The open back of a printer's heater housing has to be closed so that nobody can touch the 115 V wiring in it. The housing's back is flat, 84 mm high and 18 mm wide, narrowing to 11 mm over the lowest 7 mm; measured from its bottom edge on the centre line, there is an M3 thread at 3 mm, and two long M3 screws, 6 mm to each side at 74 mm, pass through to hold the whole housing to the machine. A 5.8 mm mains cord lies in a groove 5.0 mm deep along the upper part and must be held tight, and a metal body at 180 °C stands 3.5 mm inside. One is required.

Heat and mains voltage ask for an insulator that stays stiff near a 180 °C body, so this is glass-filled PPS. A flat plate does everything here: it is sawn 84 mm long from strip 18 mm wide and 3 mm thick, and drilled in a jig.

It has five 3.4 mm holes. One short screw holds the bottom. The two long screws at the top go through cover and housing together, and so hold the cover on as well.

Those same screws press the plate on the cord. The cord stands 0.8 mm out of its groove, and pulling the plate flat squeezes it by that much, so a tug on the cord doesn't reach the connections.

But the long screws come out whenever the housing is taken off the machine to be cleaned. On its bottom screw alone the cover could then swing aside from the 115 V wiring, and the cord would no longer be held. So two more short M3 screws like the bottom one, 6 mm to each side at 66 mm, stay in and keep the cover shut and the cord squeezed. The housing's designer is asked for two M3 threads 7 mm deep to match.

The sides are straight over the full height, as the strip comes.

The part in CadQuery (millimetres):

```python
"""Gun cover. It shuts in the live parts, and squeezes the cord into the casing's groove."""

import cadquery as cq

PLATE = 3.2  # one level of the machine's height grid


def level(n):
    return n * PLATE


BACK_LEVELS = (71, 81, 91)
GUN_Z = 159.2
CASING_R = 9
CASING_FLOOR = 6
CASING_H = level(BACK_LEVELS[0]) - GUN_Z
LUG_H = 16
COVER_T = 3
LUG_SCREWS, COVER_SCREW = [(x, CASING_H + 6) for x in (-6, 6)], (0, CASING_FLOOR / 2)  # x, y
ROOF_SCREWS = [(x, CASING_H - 2) for x in (-6, 6)]  # short ones, which hold cover and cord while the casing is off the machine
M3_CLEAR = 3.4

cover = (
    cq.Workplane("XY")
    .rect(2 * CASING_R, CASING_H + LUG_H)
    .extrude(COVER_T)
    .translate((0, (CASING_H + LUG_H) / 2, 0))
    .cut(
        cq.Workplane("XY")
        .pushPoints([COVER_SCREW, *ROOF_SCREWS, *LUG_SCREWS])
        .circle(M3_CLEAR / 2)
        .extrude(COVER_T)
    )
)

result = cover
```
